In a servo's greased gear train this wheel takes 1.1 N·m at a stall from a small pinion and passes it to the shaft-like end of a larger one, on which it is fixed. That end is a 13-tooth gear, module 0.4, 20°, shifted +0.55 and thinned by 0.05 modules, turned down to 5.5 mm over a length of 2.5 mm; its end face is the datum and runs on a thrust bush, which the wheel must not touch. The driver has 13 teeth, module 0.3, 20°, shifted +0.6, lies 9.6 mm away and reaches from 0 to 2.8 mm below the datum, a 6.6 mm shaft stands 11.2 mm away on the other side, another gear's face lies at 2.8, and 10,000 wheels are needed a year.

The driver and its 9.6 mm distance leave 51 teeth, with a shift of -0.6 to match. The wheel is then 15.54 mm across and passes the neighbouring shaft with 0.13 mm to spare.

The tooth force is 1,100 / 7.65 = 144 N. At 2.4 mm of width and module 0.3 that is 200 MPa, or about 700 at the root with a factor of 3.5, so the wheel is case-hardened 16MnCr5. The width of 2.4 fills the turned-down length less 0.1 mm, which keeps the wheel off the bush.

The bore is broached to the outline of the turned-down teeth, so it drives by shape. Its outer diameter is 0.01 mm under size for a light press, and its inner diameter of 4.8 mm clears the pinion's root fillets. Hardening may loosen that press, so retaining compound also holds the wheel in its place, off the bush. Broaching comes first and the teeth are hobbed on that bore, so that they run true to the pinion.

The part in build123d (millimetres):

```python
"""Third wheel. Origin on the axis, in the face toward the bush, 0.1 below the datum; +z points down, away from the bush."""

import math
from collections import namedtuple
from build123d import *

PRESSURE_ANGLE, BACKLASH = 20, 0.05  # the backlash is a share of the module, off each gear's teeth
Gear = namedtuple("Gear", "module teeth shift width topping backlash", defaults=[0, BACKLASH])
THIRD_WHEEL = Gear(0.3, 51, -0.6, 2.4)
THIRD_PINION = Gear(0.4, 13, 0.55, 7.3, 0.15)
COARSE_STUB_D = 5.5
STUB_PRESS = 0.01


def tip_d(gear):
    return gear.module * (gear.teeth + 2 + 2 * gear.shift - 2 * gear.topping)


def root_d(gear):
    return gear.module * (gear.teeth - 2.5 + 2 * gear.shift)


def minor_d(pinion):
    """The bore of a wheel, which clears the root fillets of its pinion's stub."""
    return round(root_d(pinion) + 0.5 * pinion.module, 1)


def flank(gear, outside_d):
    """Three points (radius, angle from the tooth's middle) of the involute, from its foot to the tip."""
    pressure = math.radians(PRESSURE_ANGLE)
    base_r = gear.module * gear.teeth / 2 * math.cos(pressure)
    half = (math.pi / 2 + 2 * gear.shift * math.tan(pressure) - gear.backlash) / gear.teeth + math.tan(pressure) - pressure
    foot_r = max(base_r, root_d(gear) / 2)
    radii = (foot_r, (foot_r + outside_d / 2) / 2, outside_d / 2)
    return [(r, half - math.tan(math.acos(base_r / r)) + math.acos(base_r / r)) for r in radii]


def teeth(gear, outside_d=None):
    """The outline of a spur gear with a tooth on +x, cut down to outside_d if that is given."""
    outside_d, root_r, pitch = outside_d or tip_d(gear), root_d(gear) / 2, 2 * math.pi / gear.teeth
    side = flank(gear, outside_d)
    (foot_r, foot_a), tip_a = side[0], side[2][1]
    at = lambda r, a: (r * math.cos(a), r * math.sin(a))
    with BuildLine(mode=Mode.PRIVATE) as tooth:
        for way in (-1, 1):
            ThreePointArc(*[at(r, way * a) for r, a in side])
            if foot_r > root_r:
                Line(at(root_r, way * foot_a), at(foot_r, way * foot_a))
        ThreePointArc(*[at(outside_d / 2, way * tip_a) for way in (-1, 0, 1)])
        ThreePointArc(at(root_r, foot_a), at(root_r, pitch / 2), at(root_r, pitch - foot_a))
    outline = Face(Wire([edge.rotate(Axis.Z, 360 * k / gear.teeth) for k in range(gear.teeth) for edge in tooth.edges()]))
    with BuildSketch(mode=Mode.PRIVATE) as sketch:
        add(outline)
    return sketch.sketch


gear = THIRD_WHEEL
pinion = THIRD_PINION
stub_d = COARSE_STUB_D

with BuildPart() as wheel:
    extrude(teeth(gear), gear.width, dir=(0, 0, 1))
    extrude(teeth(pinion, stub_d - STUB_PRESS), gear.width, dir=(0, 0, 1), mode=Mode.SUBTRACT)
    Hole(minor_d(pinion) / 2)

result = wheel.part
```
